This shaft joins a picker's overhung beam to the crank that swings it through 90°. Measure along it from the beam-side face of the first bearing. Two 6208 bearings (bore 40 mm) lie at 0 to 18 and 108 to 126 mm, with a loose 90 mm spacer tube between them; an M40 × 1.5 nut with a tab washer presses the stack together from the crank side. The beam's hub, bore 50 mm, covers −20.5 to −82.5 mm; the crank's, bore 32 mm, covers 161.5 to 187.5 mm. Their keys are 14 × 9 × 45 and 10 × 8 × 20 mm, in line with each other. Fixed covers with 64 mm openings surround the shaft from 0 to −10.5 and from 127 to 137.5 mm. The beam bends the shaft with 204 N m at the first bearing, and the crank twists it with up to 92 N m, when its pin is set 150 mm out for a swing of only 60°. Yearly need: 400.

Bending at the first bearing governs: 204,000 / 6,283 mm³ = 32 MPa on the 40 mm seat. Twist in the 32 mm end adds only about 14 MPa there. Plain C45 is ample, so I turn the shaft from both ends, grind the journal for the bearings and blacken it. The 40 mm seat meets the collar in a fillet of 0.8 mm, because a wheel cannot grind a sharp corner and the bending is greatest there. The bearing's own 1.1 mm corner clears it. At the fillet the 32 MPa rise about 2.4 times, to 78 MPa, which C45 still bears with ease.

A 56 mm collar separates beam hub and bearing. It clears the cover by 4 mm all round and tapers to 51 mm at the bearing, so that it touches only the inner ring. From the collar the diameters fall toward the crank: 40 mm for bearings and spacer, the M40 thread, 37 mm, then 32 mm. Everything on that side slides on from one end, and the last step is the crank's stop.

The 50 mm end takes the beam hub from the other side. Both keyseats and the 7 mm slot for the washer's tongue lie in one line, so they are cut without turning the shaft.

The model, in build123d:

```python
"""Swing shaft, along z, with the crank's end up. The first bearing's beam-side face lies at z = -44.5."""

from build123d import *

X = Vector(1, 0, 0)
Z = Vector(0, 0, 1)
CUT = Mode.SUBTRACT
head_x = (-46, 84)
bearing_w = 18
bearing_sink = 1.5
bearing_float = 1  # the beam's bearing is held between its cap and a circlip; the crank's floats, so nothing is fitted
bearing_x = (head_x[0] + bearing_sink, head_x[1] - bearing_sink - bearing_float - bearing_w)
root_x = -65
hub_length = 62
crank_x = 117
crank_hub_w = 26
shaft_relief_z, shaft_thread_z = 79, (82.15, 94)  # M40 x 1.5
seat_fillet = 0.8  # between bearing seat and collar; the 6208's corner is 1.1
shaft_outline = [(0, -126), (24, -126), (24.99, -125), (24.99, root_x), (27.5, root_x), (28, root_x + 0.5), (28, bearing_x[0] - 2.5),
                 (25.5, bearing_x[0]), (20, bearing_x[0]), (20, shaft_relief_z), (18.8, shaft_relief_z), (18.8, shaft_thread_z[0]),
                 (20, shaft_thread_z[0]), (20, 92.5), (18.5, shaft_thread_z[1]),
                 (18.5, crank_x), (15.99, crank_x), (15.99, 142), (15, 143), (0, 143)]
tab_slot = ((7, 3, 46), 100, 17)
root_key, crank_key = (14, 9, 45), (10, 8, 20)  # DIN 6885 A: wide, high, long
key_seats = [(root_key, root_x - hub_length / 2, 19.5), (crank_key, crank_x + crank_hub_w / 2, 11)]  # key, its middle, its floor from the axis


def polygon(points, plane=Plane.XY, r=0):
    """A sketch of one outline, with rounded corners if r is given."""
    area = sum(a[0] * b[1] - b[0] * a[1] for a, b in zip(points, [*points[1:], points[0]]))
    with BuildSketch(plane, mode=Mode.PRIVATE) as outline:
        Polygon(*(points if area > 0 else points[::-1]), align=None)
        if r:
            fillet(outline.vertices(), r)
    return outline.sketch


def turned(outline, plane=Plane.XY, mode=Mode.ADD):
    """Revolves (radius, height) points about the plane's normal."""
    revolve(polygon(outline, Plane(plane.origin, plane.x_dir, -plane.y_dir)), Axis(plane.origin, plane.z_dir), mode=mode)


with BuildPart() as shaft:
    turned(shaft_outline)
    fillet([e for e in shaft.edges().filter_by(GeomType.CIRCLE) if e.radius < 21 and abs(e.arc_center.Z - bearing_x[0]) < 0.1],
           seat_fillet)
    for (w, h, length), middle, floor in [*key_seats, tab_slot]:
        with BuildSketch(Plane((floor, 0, middle), Z, X)):
            SlotOverall(length, w)
        extrude(amount=h, mode=CUT)

result = shaft.part
```
